A delivery robot's battery needs a seat that holds it over jolts of 3 g and lets one person take it out forward by hand.

Datum: the battery's centre in plan, y rearward, z = 0 on the supports. The battery is 140 (x) × 210 (y) × 100 mm, weighs 5 kg and rests on a 5 mm foam pad. Two 25 mm cinch straps at y ±45 loop round battery and seat together.

The supports have M6 threads at (±114.5, ±92). In front a plate fills everything ahead of y −75. Behind there are only two lugs, 26 mm wide, round the threads. Between them is open air. The deck above is at z 131. Moving suspension arms begin at x ±135.

Indoors, 50 a year.

The seat has to bridge open air, locate the battery on four sides and still let it out. One blank of 3 mm 5052-H32, laser cut and folded, does all three.

Four tabs, 50 wide and 20 high, stand 3 mm clear of the battery. With 3 mm of sheet and 5 of pad beneath it, they overlap it by 12 mm. There are 23 mm free under the deck, so it lifts over the front tab and slides out.

Four ears, 26 wide, reach the threads and end at x 126, 9 mm short of the arms. At 3 g each rear ear takes about 37 N at 44.5 mm: 1.6 N m on 39 mm³, or 42 MPa against about 190.

Between tabs and ears the floor is exactly as wide as the battery, so the straps lie flat against both. The tray is tumbled, because a raw laser edge would cut the webbing.

CAD program (build123d, mm):

```python
"""Battery tray. Four low tabs stand round the battery, and four ears take the screws."""

from build123d import *

CLEAR = {3: 3.4, 4: 4.5, 5: 5.5, 6: 6.6}
BATTERY = (140, 210, 100)
TRAY_T, TRAY_PLAY, TRAY_H, TRAY_TAB, TRAY_EAR, TRAY_EAR_W = 3, 3, 20, 50, 56, 26
TRAY_HOLES = (229, 184)


def pattern(span, centre=(0, 0)):
    """The corners of a rectangle of holes; two holes where one side is 0."""
    return sorted({(centre[0] + i * span[0] / 2, centre[1] + j * span[1] / 2) for i in (-1, 1) for j in (-1, 1)})


def folded(plane, corners, t):
    """The section of a bent sheet with an inside radius of one thickness. The metal lies left of the line through the corners."""
    face = [Vector(c) for c in corners]
    ways = [(b - a).normalized() for a, b in zip(face, face[1:])]
    normals = [Vector(-w.Y, w.X) for w in (ways[0], *ways, ways[-1])]
    back = [p + (a + b) * t / (1 + a.dot(b)) for p, a, b in zip(face, normals, normals[1:])]
    with BuildSketch(plane) as section:
        Polygon(*face, *reversed(back), align=None)
        for p, q, before, after in zip(face[1:], back[1:], ways, ways[1:]):
            outer, inner = (p, q) if before.cross(after).Z > 0 else (q, p)
            fillet(section.vertices().sort_by_distance(outer)[0], 2 * t)
            fillet(section.vertices().sort_by_distance(inner)[0], t)
    return section.sketch


x, y = (side / 2 + TRAY_PLAY + TRAY_T for side in BATTERY[:2])
flat_x, flat_y = x - 2 * TRAY_T, y - 2 * TRAY_T
with BuildPart() as tray:
    with BuildSketch():
        RectangleRounded(2 * (flat_x + TRAY_EAR), 2 * flat_y, 6)
        with GridLocations(2 * (flat_x + TRAY_EAR), 0, 2, 1):
            Rectangle(2 * TRAY_EAR, 2 * (flat_y - TRAY_EAR_W), mode=Mode.SUBTRACT)
    extrude(amount=TRAY_T)
    for plane, half in ((Plane.XZ, x), (Plane.YZ, y)):
        extrude(folded(plane, [(-half, TRAY_H), (-half, 0), (half, 0), (half, TRAY_H)], TRAY_T), amount=TRAY_TAB / 2, both=True)
    with Locations(*pattern(TRAY_HOLES)):
        Hole(CLEAR[6] / 2 + 0.2)

result = tray.part
```
